Port main landing leg of a 490 kg aircraft, 12 a year. It must carry the wheel and absorb the touchdown itself: 766 J, with a vertical force at the tyre of no more than about 9 kN.

Datum: a point on the leg's centre line, just under the belly. The wheel's middle is 646 mm outboard and its axle 676 mm below, in one plane, which leans 7.5° with its top forward. The root slopes down at 47° between two frames 80.4 mm apart, the front one 10 mm ahead of the datum. Cross-bars bear on its faces: one above at 55 mm inboard of the datum along the slope, and two below at 80 and 180 mm. The bar at 180 is tapped for two M10 screws, 44 mm apart, at 8 and 52 mm aft of the datum.

At the axle, a vertical face 583 mm outboard takes a brake plate and the axle's 24 mm spigot; a 5 mm pin, 24 mm above, stops the plate turning. A slim fairing will enclose the leg. Gravel, rain, salt.

Storing 766 J under 9 kN calls for some 180 mm of give, so the leg itself is the spring: a leaf of 42CrMo4, 20 mm thick. It is laser-cut, bent while soft, drilled, and then hardened to a spring temper. Hardening moves the spigot's hole, so that one is drilled 1 mm small and bored to 24 H7 afterwards. Last, before the fairing closes round it, the leaf is painted: at a working stress of 1,100 MPa a rust pit can start a crack. Only the spigot's hole is masked, as paint would close its fit, and it is greased when the axle goes in. The foot stays within reach, and is touched up where gravel chips it. It must not be electroplated, as hydrogen makes steel this hard brittle.

At 8.6 kN the highest stress is at the outer bar, 683 mm inboard of the wheel. The leaf is 80 mm wide there: 8.6 kN x 683 / 5,333 mm³ = 1,100 MPa. The temper must yield clearly above that. Further out the moment falls, so the width tapers to 32 mm. The middle of the leaf then works nearly as hard and stores its share.

The root bears on the bars, so its two 11 mm screw holes, at the inner end, lie away from the peak. One bend of 43° with a 40 mm inside radius turns the foot upright. At the axle the foot widens to a 42 mm eye, which leaves 9 mm of steel round the 24 mm hole.

CAD program (FreeCAD, mm):

```python
"""Main leg port. The origin is the datum; x runs down the sloping root, y aft, and z out of its upper face."""

import math
import FreeCAD as App
import Part
from FreeCAD import Vector

X, Y, Z = Vector(1, 0, 0), Vector(0, 1, 0), Vector(0, 0, 1)

LEG_TOP, LEG_KNEE, LEG_THICK, FOOT_X = (172, 676), (735, 68), 20, (735, 755)
LEG_FRONT, LEG_REAR = [(-195, -9.8), (20, -9.8), (680, -16)], [(-195, 70.2), (-45, 70.2), (680, 16)]  # its edges: along the leg from the belly, aft
LEG_BEND = 40
LEG_SCREWS = (8, 52)
LEG_EYE, AXLE_SPIGOT, TORQUE_PIN = 42, 24, 24  # the axle is spigoted through an eye at the foot, which takes the wheel's moment; the pin lies so far over it
LEG_BARS = [(-180, -1, 0), (-80, -1, 0.2), (-55, 1, 0.1)]


def through(at, along, d, length):
    return Part.makeCylinder(d / 2, length, at - along * (length / 2), along)


LEG_WAY = Vector(LEG_KNEE[0] - LEG_TOP[0], 0, LEG_KNEE[1] - LEG_TOP[1]).normalize()  # x down the port leg, y aft
LEG_OUT = LEG_WAY.cross(Y)
KNEE_S = (sum(FOOT_X) / 2 - LEG_TOP[0]) / LEG_WAY.x
KNEE_TURN = LEG_WAY.getAngle(Z * -1)
KNEE_HALF = (LEG_BEND + LEG_THICK / 2) * math.tan(KNEE_TURN / 2)
FOOT_LONG = LEG_TOP[1] + KNEE_S * LEG_WAY.z - KNEE_HALF  # its straight part, down to the axle


def leg_plan(end, z):
    """The leaf as cut, x along it."""
    points = [*LEG_FRONT, (end, LEG_FRONT[-1][1]), (end, LEG_REAR[-1][1]), *LEG_REAR[::-1]]
    points = [Vector(x, y, z) for x, y in points]
    return Part.Face(Part.makePolygon(points + points[:1]))


def foot(x, z):
    """A point of the leg's upright plane, in the leaf's frame."""
    p = Vector(x - LEG_TOP[0], 0, z - LEG_TOP[1])
    return Vector(p.dot(LEG_WAY), 0, p.dot(LEG_OUT))


def leg_holes():
    """Place, way in and diameter: two screws at the root, the axle's spigot and the pin that clocks the torque plate."""
    inboard = foot(0, 0) - foot(1, 0)
    return [*((Vector(LEG_BARS[0][0], c, LEG_THICK / 2), Z * -1, 11) for c in LEG_SCREWS), (foot(FOOT_X[1], 0), inboard, AXLE_SPIGOT), (foot(FOOT_X[1], TORQUE_PIN), inboard, 5)]


centre = Vector(KNEE_S - KNEE_HALF, -100, -LEG_BEND - LEG_THICK / 2)
down = Vector(math.cos(KNEE_TURN), 0, -math.sin(KNEE_TURN))

sides, ends = [], []
for r in (LEG_BEND, LEG_BEND + LEG_THICK):
    start, middle, finish = [centre + Vector(r * math.sin(a), 0, r * math.cos(a)) for a in (0, KNEE_TURN / 2, KNEE_TURN)]
    root, tip = Vector(LEG_FRONT[0][0], centre.y, centre.z + r), finish + down * FOOT_LONG
    sides.append([
        Part.makeLine(root, start),
        Part.Arc(start, middle, finish).toShape(),
        Part.makeLine(finish, tip),
    ])
    ends.append((root, tip))
root_edge, tip_edge = [Part.makeLine(a, b) for a, b in zip(*ends)]
inner, outer = sides
section = Part.Face(Part.Wire([*inner, tip_edge, *outer[::-1], root_edge]))

leg = section.extrude(Y * 200)
leg = leg.common(leg_plan(KNEE_S + 100, -100).extrude(Z * 200))
axle, inboard, _ = leg_holes()[2]
leg = leg.fuse(Part.makeCylinder(LEG_EYE / 2, LEG_THICK, axle, inboard)).removeSplitter()
for at, along, d in leg_holes():
    leg = leg.cut(through(at, along, d, 2.4 * LEG_THICK))

result = leg.removeSplitter()
Part.show(result)
```
